- A thumb presses this button 3 mm down to free the lid of a pool cleaner.
- Datum: middle of its front face at the underside, at rest; y rearward, z up.
- Latch: slides on the holder's floor, and must be driven 3 mm rearward against a spring of 4.4 to 5.7 N. It has a 45° ramp on each side, x 9 to 11.3, from (y 2.5, z 0) to (y 5.3, z 2.8). Its nose, x ±9 and up to z 4.2, passes through the button's space.
- Holder below: two tongues at x ±11.5 to 13.9, y 2.3 to 8.7, up to z 4.7, with shoulders at z −3 that end the stroke.
- Deck opening: 36.9 × 12.5 at the top, y −1.1 to 11.4. Stops under the deck at z 2.5, x ±19.4 to 21.2, y 2 to 12, keep the button in. On both sides of the opening, a wall under the deck's front edge reaches back to y 3.1.
- The deck's surface lies about 10.5 above the datum.
- Outdoors, in sun and pool water; 20,000 a year.

Pressing down has to become an equal movement rearward, so two wedges at 45° bear on the latch's ramps: 3 mm down would give 3 mm back. But the ramps first push the button forward through the 0.3 mm of play in its guides, so as drawn the latch goes back only 3 − 0.3 = 2.7 mm and misses its 3 mm: the wedges' slopes must move 0.3 mm rearward. The wedges also press the latch onto its floor and the button against its guides. With friction of 0.2 there and on the ramps, the spring's 5.7 N takes 5.7 × (1.2 + 0.2 × 0.8) / (0.8 − 0.2 × 1.2) = 13.8 N of thumb.

The body is 36 × 11 mm, and its top slopes with the deck. Runners widen the foot to 43 mm and catch 1.8 mm of each stop, so the button can't come out upward. A way 19.2 mm wide runs through front and back for the latch's nose. The hollow is 7 mm long and slides on the holder's tongues with about 0.3 mm at each end, which keeps the button upright.

It is injection moulded in ASA, which stands the sun. Every hollow and wedge opens downward, so the mould needs no slides.

The part in CadQuery (millimetres):

```python
"""Latch button. Pressed down, its two wedges push the latch out of the lid. Origin under the middle of its front face."""

import math
import cadquery as cq

WALL = 2.5
LEAST_DRAFT = 0.6
SHUT_DRAFT = 3
LATCH_HALF = 18
LATCH_LENGTH = 11
LATCH_Z = 222.5
LATCH_TOP = 233
NOSE_HALF = 9
RAMP_HALF = 11.3


def tan(degrees):
    return math.tan(math.radians(degrees))


high = LATCH_TOP - LATCH_Z
roof, back = high - WALL, LATCH_LENGTH - 2
wedge = [(1, 0), (2.5, 0), (back + 1, back - 1.5), (back + 1, roof + 1), (1, roof + 1)]

# the button, with its sloping top
outline = cq.Sketch().rect(2 * LATCH_HALF, LATCH_LENGTH).vertices().fillet(2)
body = (
    cq.Workplane("XY", origin=(0, LATCH_LENGTH / 2, 0))
    .placeSketch(outline)
    .extrude(high + 2, taper=LEAST_DRAFT)
)
above = (
    cq.Workplane("YZ")
    .polyline([(-1, high - 0.6), (13, high + 1), (13, high + 5), (-1, high + 5)])
    .close()
    .extrude(20, both=True)
)
body = body.cut(above)

# runners that stop it under the shell, the rooms for the holder's guides and for the latch, and the wedges
runners = cq.Workplane("XY", origin=(0, 3.4, 0)).box(
    2 * (LATCH_HALF + 3.5), LATCH_LENGTH - 1 - 3.4, WALL, centered=(True, False, False)
)
guide_room = (
    cq.Workplane("XY", origin=(0, (2 + back) / 2, 0))
    .rect(2 * (LATCH_HALF - 2.2), back - 2)
    .extrude(roof + 1, taper=LEAST_DRAFT)
)
latch_way = (
    cq.Workplane("XY", origin=(0, LATCH_LENGTH / 2, 0))
    .rect(2 * (NOSE_HALF + 0.6), LATCH_LENGTH + 4)
    .extrude(roof + 1, taper=SHUT_DRAFT)
)
# both rooms end at the roof
under_roof = cq.Workplane("XY").box(60, 60, roof, centered=(True, True, False))
rooms = guide_room.union(latch_way).intersect(under_roof)

g = (roof + 1) * tan(LEAST_DRAFT)
wedge_sides = (
    cq.Workplane("XZ")
    .polyline(
        [
            (NOSE_HALF + 0.5, 0),
            (RAMP_HALF - 0.1, 0),
            (RAMP_HALF - 0.1 + g, roof + 1),
            (NOSE_HALF + 0.5 - g, roof + 1),
        ]
    )
    .close()
    .extrude(-LATCH_LENGTH)
)
ramp = (
    cq.Workplane("YZ", origin=(NOSE_HALF, 0, 0))
    .polyline(wedge)
    .close()
    .extrude(RAMP_HALF + 1 - NOSE_HALF)
    .intersect(wedge_sides)
)

result = body.union(runners).cut(rooms).union(ramp).union(ramp.mirror("YZ"))
```
